A ball screw lifts a load plate in the middle of an AGV. This piece stands on the lift table, holds the screw's bearings and surrounds the coupling to the gearbox below. The datum is its seat in the table.
- Table: register 70 across, 2 deep; four M5 threads on a 58 circle.
- Four gearbox screws stand up inside: heads 7 across on a 34 circle, 4 high.
- Coupling: 22 across, up to 27 above the datum.
- Locknut: 22 across, from 29 to 33.
- Bearing pair directly on top of that: 28 outside, 16 high, held by a cap 70 across with the same four screws.
- Screw, cap, bearings, locknut and coupling go in from above as one.
- Load: 1.1 kN downward in use, 3 kN at the motor's peak.
- Screw heads on the moving carriage come down to 57.
- 300 a year.

Gearbox, coupling and screw share one axis, so the housing is a turned piece. Outside and bearing seat are cut in one set-up and therefore run true to the register. 6061 is strong enough: at the 3 kN peak the bearing's lip carries 3,000 N on 163 mm², about 18 MPa.

The stack inside sets the height. The seat's floor lies at 33, just above the locknut, and the 28 bore runs 16 up to the top at 49, level with the bearings' nominal height. The cap alone would not hold them: each bearing may be 0.12 or more under its nominal width and never over, so the cap would land on the housing and could leave the outer rings 0.24 or more of play. Shims 28 outside and 24 inside therefore fill the gap and stand 0.05 to 0.1 above the housing. As the cap goes in with the screw, their thickness is found beforehand, from the measured depth of the seat and height of the pair's outer rings, and they go onto the screw after the cap and before the bearings. Grease holds them centred on the upper outer ring, so that none slips between cap and housing.

Below the seat the bore is 24. That leaves a lip 2 wide under the outer ring and 1 mm around coupling and locknut, so the finished screw drops through from above. The foot is opened to 43 over a height of 6, which clears the gearbox's screw heads. Outside it measures 69.96, to slip into the register. Four 5.5 holes run the full height and pass the long screws that clamp cap and housing to the table.

CAD program (CadQuery, mm):

```python
"""Centre housing. Seat of 28 for a pair of 7001, with shims under the cap; the coupling turns in the bore of 24 below it, and the gearbox's screws stand in the foot, which fits the table's register."""

import cadquery as cq

CENTRE_HOUSING, CENTRE_HOUSING_PCD = (70, 49), 58
CLEAR = {3: 3.4, 4: 4.5, 5: 5.5, 6: 6.6, 8: 9, 10: 11}


def half_section(points):
    """The section of a turned piece, from (diameter, z)."""
    return cq.Workplane("XZ").polyline([(d / 2, z) for d, z in points]).close()


d, top = CENTRE_HOUSING[0] - 0.04, CENTRE_HOUSING[1]
part = half_section(
    [(43, 0), (d - 1, 0), (d, 0.5), (d, top), (29, top), (28, top - 0.5), (28, top - 16), (24, top - 16), (24, 6), (43, 6)]
).revolve(360, (0, 0, 0), (0, 1, 0))

holes = (
    cq.Workplane("XY")
    .polarArray(CENTRE_HOUSING_PCD / 2, 0, 360, 4)
    .circle(CLEAR[5] / 2)
    .extrude(top)
)

result = part.cut(holes)
```
